This deck hangs a bag gripper from its robot: 2 kN, or 250 N m when swung. X runs across, Y along, from the robot's axis.

Above: 160 mm flange, 79.92 mm spigot 6 mm deep, 10 mm dowel at X 62.5. M10 screws: six on a 125 mm circle from 30°, four on 140 mm at ±15° and 180 ± 15°.

Below: 12.7 mm walls at X ±92.15, M6 at Y ±60, ±190, ±320. Dowels, 6 mm: (92.15, ±255), (−92.15, −255); the right wall is the datum. Lift cylinders at Y ±265: M6 at 30 × 82, 16 mm rods rising 64 apart along Y.

M4 screws: valves (±65, −355 ± 11); air block (52.5, −188), (79.5, −152); box (−56, −266), (−56, −131); clips (±50, 300), (±7, 100), (50, −300). Cable bracket, M6: (92.15, −146), (92.15, −94). Tubes: 40 mm at (5, −150).

Twelve yearly, corrosive dust.

Nearly everything here is a hole in one plane, so I laser-cut the outline from 7.94 mm 6061-T6 and finish the locating holes on the mill. Paint keeps the dust off. At twelve a year no casting pattern would pay.

The plate is 204 mm wide, just past the walls' outer faces, and 740 mm long, with more length at the valve end. The spigot's bore is 80 mm, and 7.94 mm of thickness takes its 6 mm depth.

Three round dowel holes would fight each other. The datum wall gets one round hole at Y −255 and a lengthwise slot at Y 255. The left wall gets a cross slot, so other parts can set its distance. The lift cylinders' rods rise through 20 mm holes, 2 mm clear all round.

The M4 holes are threaded in the plate itself. A 150 × 92 mm window at Y 160 saves weight where nothing is mounted, and a 110 × 50 mm one does so under the valves.

The part in CadQuery (millimetres):

```python
"""Top plate."""

import math
import cadquery as cq

SHAFT_X = 135
BEARING_HEIGHT = 36.5
WALL_T, LID_T = 12.7, 7.94
WALL_OUT = SHAFT_X - BEARING_HEIGHT
WALL_X = WALL_OUT - WALL_T / 2
TOP_W, TOP_FRONT, TOP_REAR, TOP_R = 204, -392, 348, 10
TOP_WINDOW = (110, 50)  # under the manifold
REAR_WINDOW, REAR_WINDOW_Y = (150, 92), 160  # lightens the top plate
TOP_SCREW_Y, TOP_DOWEL_Y = (-320, -190, -60, 60, 190, 320), (-255, 255)
DOWEL_D = 6
DOWEL_FIT = 0.02
DOWEL_SLOT = (8, 6.04)  # length and width
DUCT_D = 40
DUCT_X = 27
DECK_DUCT = (5, -150)
CLIP_AT = [(70, -300), (DUCT_X, 100), (70, 300), (-DUCT_X, 100), (-70, 300)]
CLIP_FOOT = 20
ROBOT_PCD = 125
TOOL_SPIGOT = 80
TOOL_PCD, TOOL_ANGLE = 140, 15  # four screws keep the interface plate on the tool for good
FLANGE_DOWEL_D = 10
PRESS_Y = 265
GUIDE_RODS = 64
GUIDE_ROD_HOLE = 20
GUIDE_SCREWS = (30, 82)
MANIFOLD_Y = -355
MANIFOLD_SCREWS = (130, 22)
AIR_AT = (66, -170)
AIR_SCREWS = (27, 36)
BOX_AT = (-56, -182)
BOX_SCREWS = ((0, -84), (0, 51))
DRESS_AT = (132, -120)
DRESS_SCREWS = 52
CLEAR = {4: 4.5, 5: 5.5, 6: 6.6, 8: 9, 10: 11}
LEAD_IN = 0.5


def polar(r, angle):
    return r * math.cos(math.radians(angle)), r * math.sin(math.radians(angle))


def grid(sizes):
    return [(i * sizes[0] / 2, j * sizes[1] / 2) for j in (-1, 1) for i in (-1, 1)]


TOP_SCREWS = [(k * WALL_X, y) for k in (1, -1) for y in TOP_SCREW_Y]
DATUM_DOWEL, SLOT_DOWELS = (WALL_X, TOP_DOWEL_Y[0]), [((WALL_X, TOP_DOWEL_Y[1]), 90), ((-WALL_X, TOP_DOWEL_Y[0]), 0)]
DRESS_HOLES = [(WALL_X, DRESS_AT[1] + k * DRESS_SCREWS / 2) for k in (-1, 1)]
GUIDE_HOLES = [(x, k * PRESS_Y + y) for k in (-1, 1) for x, y in grid(GUIDE_SCREWS)]
ROD_HOLES = [(0, k * PRESS_Y + j * GUIDE_RODS / 2) for k in (-1, 1) for j in (-1, 1)]
TOOL_HOLES = [polar(TOOL_PCD / 2, side + k * TOOL_ANGLE) for side in (0, 180) for k in (-1, 1)]
ROBOT_HOLES = [polar(ROBOT_PCD / 2, 30 + 60 * k) for k in range(6)]
FLANGE_DOWEL = (ROBOT_PCD / 2, 0)
AIR_HOLES = [grid(AIR_SCREWS)[k] for k in (0, 3)]
MANIFOLD_TAPS = [(x, MANIFOLD_Y + y) for x, y in grid(MANIFOLD_SCREWS)]
AIR_TAPS = [(AIR_AT[0] + x, AIR_AT[1] + y) for x, y in AIR_HOLES]
CLIP_TAPS = [(x - math.copysign(CLIP_FOOT, x), y) for x, y in CLIP_AT]
BOX_TAPS = [(BOX_AT[0] + x, BOX_AT[1] + y) for x, y in BOX_SCREWS]


def rounded_block(size, y):
    return (
        cq.Workplane("XY", origin=(0, y, 0))
        .box(*size, LID_T, centered=(True, True, False))
        .edges("|Z")
        .fillet(TOP_R)
    )


plate = (
    rounded_block((TOP_W, TOP_REAR - TOP_FRONT), (TOP_FRONT + TOP_REAR) / 2)
    .cut(rounded_block(TOP_WINDOW, MANIFOLD_Y))
    .cut(rounded_block(REAR_WINDOW, REAR_WINDOW_Y))
)

plate = (
    plate.faces(">Z")
    .workplane(origin=(0, 0, LID_T))
    .pushPoints(ROD_HOLES)
    .hole(GUIDE_ROD_HOLE)
    .pushPoints([DECK_DUCT])
    .hole(DUCT_D)
    .pushPoints([(0, 0)])
    .cskHole(TOOL_SPIGOT, TOOL_SPIGOT + 2 * LEAD_IN, 90)
    .pushPoints(TOP_SCREWS + GUIDE_HOLES + DRESS_HOLES)
    .hole(CLEAR[6])
    .pushPoints(TOOL_HOLES + ROBOT_HOLES)
    .hole(CLEAR[10])
    .pushPoints([FLANGE_DOWEL])
    .cskHole(FLANGE_DOWEL_D + DOWEL_FIT, FLANGE_DOWEL_D + DOWEL_FIT + 2 * LEAD_IN, 90)
    .pushPoints(MANIFOLD_TAPS + AIR_TAPS + BOX_TAPS + CLIP_TAPS)
    .hole(4)
)

for at, turn in SLOT_DOWELS:
    plate = plate.cut(cq.Workplane("XY").pushPoints([at]).slot2D(*DOWEL_SLOT, turn).extrude(LID_T))

result = (
    plate.faces("<Z")
    .workplane(origin=(*DATUM_DOWEL, 0))
    .cskHole(DOWEL_D + DOWEL_FIT, DOWEL_D + DOWEL_FIT + 2 * LEAD_IN, 90)
)
```
